A powered leg's thigh changes length: a rod slides in a tube fixed to the hip. You have the tube; one pattern must fit both legs, 200 a year.

Measure from the floor of the hip's socket, downward:
- Socket: 28.1 bore, 40 deep, the tube glued in, with M5 screws from front and rear at 32
- Rod: 19.8 diameter, rises to 1 mm from the datum
- Locking collar: 28 bore, over the last 22 mm of tube, needing 18 mm more beyond it. It shuts in a key 18 × 6 × 6 at 154 on the outer side, reaching the rod. An M5 screw at 154, at the front, locates it.
- Knee block: comes up to 185
- Thigh cuff: 28 bore, slides along a key 6 × 4 × 70 centred at 102, outer side, half sunk in your piece

Bending reaches 109 N·m front to back, twist 122 N·m. The length is changed for every patient, so the bore must not gall.

Socket and rod leave 28 mm outside and 20 inside, a stock size of drawn precision tube. I saw it to 166 mm: with the collar's 18 that ends at 184, 1 mm short of the knee block.

The weakest section is at 154, where the screw hole pierces the front and rear walls. There 109 N·m × 14 mm / 15,900 mm⁴ gives 96 MPa, about a third of 6061-T6's yield. The key's window faces outward, near the neutral axis, and costs almost nothing in bending. If the key alone took the twist, the window's flank would see about 220 MPa; the collar's grip relieves it.

The window is 6.05 mm wide for a sliding fit. The cuff's keyway is only 2 mm deep and leaves 2 mm of wall. Both cross holes go right through. Turned half round, the tube then suits the other leg with its keys still outward.

Hard anodising gives the rod a surface that wears slowly and doesn't gall.

The model, in FreeCAD:

```python
"""Link tube. z runs down the thigh from the floor of the hip's socket, y outward.

HIP_SOCKET is that floor's depth below the hip's axis, CUFF_KEY_Z the cuff key's height from the same axis.
"""

import FreeCAD as App
import Part
from FreeCAD import Vector

LINK_D, LINK_BORE, LINK_L = 28, 20, 166
DOG_SCREW = 32
HIP_SOCKET = 96
COLLAR_LIP = 18
GUIDE_Z = 30
LINK_KEY = (18, 6, 6)
LINK_KEY_PLAY = 0.05
LINK_KEYWAY_W, LINK_KEY_FLANK = LINK_KEY[1] + LINK_KEY_PLAY, LINK_KEY[0] - LINK_KEY[1]
CUFF_KEY, CUFF_KEY_Z, CUFF_KEY_FLOOR = (70, 6, 4), -198, LINK_D / 2 - 2  # DIN 6885-3; the cuff is set along it
CLEAR = {3: 3.4, 4: 4.5, 5: 5.5, 6: 6.6, 8: 9}
X = Vector(1, 0, 0)
Y = Vector(0, 1, 0)


def slot(at, centres, width, depth):
    """A slot long in z, centred on the point and extruded outward along y."""
    r, h = width / 2, centres / 2
    a, b = at + Vector(-r, 0, -h), at + Vector(-r, 0, h)
    c, d = at + Vector(r, 0, h), at + Vector(r, 0, -h)
    wire = Part.Wire([
        Part.LineSegment(a, b).toShape(),
        Part.Arc(b, at + Vector(0, 0, h + r), c).toShape(),
        Part.LineSegment(c, d).toShape(),
        Part.Arc(d, at + Vector(0, 0, -h - r), a).toShape(),
    ])
    return Part.Face(wire).extrude(Y * depth)


def sleeve(bore, d, length):
    return Part.makeCylinder(d / 2, length).cut(Part.makeCylinder(bore / 2, length))


def guide_z(length):
    """Where the link key and the collar's locating screw stand on a tube of that length."""
    return length + COLLAR_LIP - GUIDE_Z


def link_tube(length):
    """The locating screw's hole goes right through, so that the keys can face outward on either leg."""
    part = sleeve(LINK_BORE, LINK_D, length)
    part = part.cut(Part.makeCylinder(5.1 / 2, 2 * LINK_D, Vector(-LINK_D, 0, DOG_SCREW), X))
    part = part.cut(Part.makeCylinder(CLEAR[5] / 2, 2 * LINK_D, Vector(-LINK_D, 0, guide_z(length)), X))
    return part.cut(slot(Vector(0, 0, guide_z(length)), LINK_KEY_FLANK, LINK_KEYWAY_W, LINK_D))  # the link key's window, under the collar


length, width, _ = CUFF_KEY
part = link_tube(LINK_L)
part = part.cut(slot(Vector(0, CUFF_KEY_FLOOR, -CUFF_KEY_Z - HIP_SOCKET), length - width, width, LINK_D))

result = part
Part.show(result)
```
